This is the rotating housing of a brushless outrunner that drives a quadcopter's propeller directly, with 15 N of thrust, 0.19 N m and up to 38,850 rpm. Heights count from the motor's mounting face: a steel flux ring 26.8 mm across stands from 5.2 to 12.7 mm, and inside it are 14 magnets of 18° arc, 1 mm thick, from 5.5 to 13.5 mm, which run 0.2 mm outside a fixed 22 mm stator whose coils reach up to 14.3 mm. A shaft with a 5.03 h6 seat and a 7.5 mm collar below it comes up the middle, the collar's top at 15.3 mm, and the propeller's 13.4 mm hub, with a gate stub under its rim, sits at 18.5 mm. The windings need cooling air, and 40,000 bells are needed a year.

With only 0.2 mm between magnets and stator, concentricity rules. The bell is turned from 7075-T6 bar, with skirt, ring seat and shaft bore cut in one chucking; the windows and magnet seats are milled afterwards.

The skirt backs the flux ring with an aluminium wall of 0.5 mm at the foot and 0.9 mm at the waist. It can be this thin because the steel ring holds the magnets, each of which pulls outward with about 43 N (0.22 g at 11.7 mm radius). The ledge above the ring has 14 seats, 0.8 mm deep, that space the magnets while the glue sets.

The ceiling lies at 15.3 mm, 1 mm above the coils, and rests on the shaft's collar. Ten slanted spokes in five forks leave windows for air over the windings. The propeller's seat is 11.2 mm across and raised 0.6 mm, so the gate stub under the hub's rim hangs free. The 5 mm H7 bore gives 0.010 to 0.030 mm of press fit.

CAD program (build123d, mm):

```python
"""Bell."""

import math
from build123d import *

STATOR_H = 7
STATOR_Z = 6
MAGNETS = 14
MAGNET_H = 8
MAGNET_ARC = 18
MAGNET_Z = STATOR_Z - (MAGNET_H - STATOR_H) / 2
POCKET_ARC, POCKET_SPAN = MAGNET_ARC + 0.4, (9.5, 13.24)  # each magnet's end is seated between two teeth of the bell
GLUE = 0.04
RING_D, RING_Z, RING_H = 26.8, 5.2, 7.5  # a wall of 1.2 carries the magnets' flux at 1.7 T
BELL_Z, BELL_FOOT_R, BELL_R, BELL_WAIST_Z, BELL_RIM_R, BELL_RIM_Z, BELL_TOP, BELL_CEILING = 5, 13.9, 14.3, 10, 13.5, 16.5, 18.5, 15.3
BELL_SEAT_R, BELL_SEAT_H, BELL_CROWN_R = 5.6, 0.6, 8.1  # the seat is raised, so that the gate's stub under the rim of the propeller's hub stands free
BELL_ROOM_R, SPOKE_PAIRS, WINDOW_R, WINDOW_FLOOR = 11.5, 5, 1.05, 15.1
BELL_WINDOWS = [[(6.8, 0), (14.8, -7.9), (14.8, 7.9)], [(6.3, -2.45), (15.2, -1.15), (15.2, 1.15), (6.3, 2.45)]]  # inside a fork of spokes, and between two forks
SHAFT_D = 5


def anticlockwise(points):
    return list(points) if sum(a[0] * b[1] - b[0] * a[1] for a, b in zip(points, [*points[1:], points[0]])) > 0 else list(points)[::-1]


def outline(points, plane=Plane.XY, outer=0.0, inner=0.0):
    """A polygon as a sketch, with radii on its outer and inner corners; on a short side the radius is what fits."""
    points, turns = [Vector(p) for p in anticlockwise(points)], []
    bends = [(b, a - b, c - b, math.radians((a - b).get_angle(c - b)) / 2) for a, b, c in zip([points[-1], *points], points, [*points[1:], points[0]])]
    needs = [(outer if on.cross(back).Z > 0 else inner) / math.tan(half) for _, back, on, half in bends]
    for k, (b, back, on, half) in enumerate(bends):
        tangent = min(needs[k], *(max(0.495 * edge.length, 0.99 * edge.length - needs[n % len(needs)]) for edge, n in ((back, k - 1), (on, k + 1))))
        back, on = back.normalized(), on.normalized()
        crown = b + (back + on).normalized() * (tangent * (1 - math.sin(half)) / math.cos(half)) if tangent > 1e-3 else None
        turns.append((b + back * tangent, crown, b + on * tangent) if crown else (b, None, b))
    edges = []
    for (start, crown, end), following in zip(turns, [*turns[1:], turns[0]]):
        edges += [Edge.make_three_point_arc(start, crown, end)] if crown else []
        edges.append(Edge.make_line(end, following[0]))
    return plane * Face(Wire(edges))


def level(z):
    return Plane.XY.offset(z)


MAGNET_POCKET = [(x, way * x * math.tan(math.radians(POCKET_ARC / 2))) for way in (1, -1) for x in POCKET_SPAN[::way]]
MAGNET_TURNS = [360 * k / MAGNETS for k in range(MAGNETS)]

skirt, bore, crown = (RING_D + GLUE) / 2, SHAFT_D / 2, BELL_TOP - BELL_SEAT_H
with BuildPart() as bell:
    with BuildSketch(Plane.XZ):
        with BuildLine():
            ThreePointArc((BELL_FOOT_R, BELL_Z), (BELL_R, BELL_WAIST_Z), (BELL_RIM_R, BELL_RIM_Z))
            Polyline((BELL_RIM_R, BELL_RIM_Z), (BELL_CROWN_R, crown), (BELL_SEAT_R, crown), (BELL_SEAT_R, BELL_TOP), (bore, BELL_TOP), (bore, BELL_CEILING), (BELL_ROOM_R, BELL_CEILING),
                     (BELL_ROOM_R, RING_Z + RING_H), (skirt, RING_Z + RING_H), (skirt, BELL_Z), (BELL_FOOT_R, BELL_Z))
        make_face()
    revolve(axis=Axis.Z)
    for k in range(2 * SPOKE_PAIRS):
        extrude(outline(BELL_WINDOWS[k % 2], level(WINDOW_FLOOR).rotated((0, 0, k * 180 / SPOKE_PAIRS)), WINDOW_R), BELL_TOP - WINDOW_FLOOR, mode=Mode.SUBTRACT)
    extrude([outline(MAGNET_POCKET, level(MAGNET_Z + MAGNET_H).rotated((0, 0, turn + MAGNET_ARC / 2)), WINDOW_R) for turn in MAGNET_TURNS], -MAGNET_H, mode=Mode.SUBTRACT)

result = bell.part
```
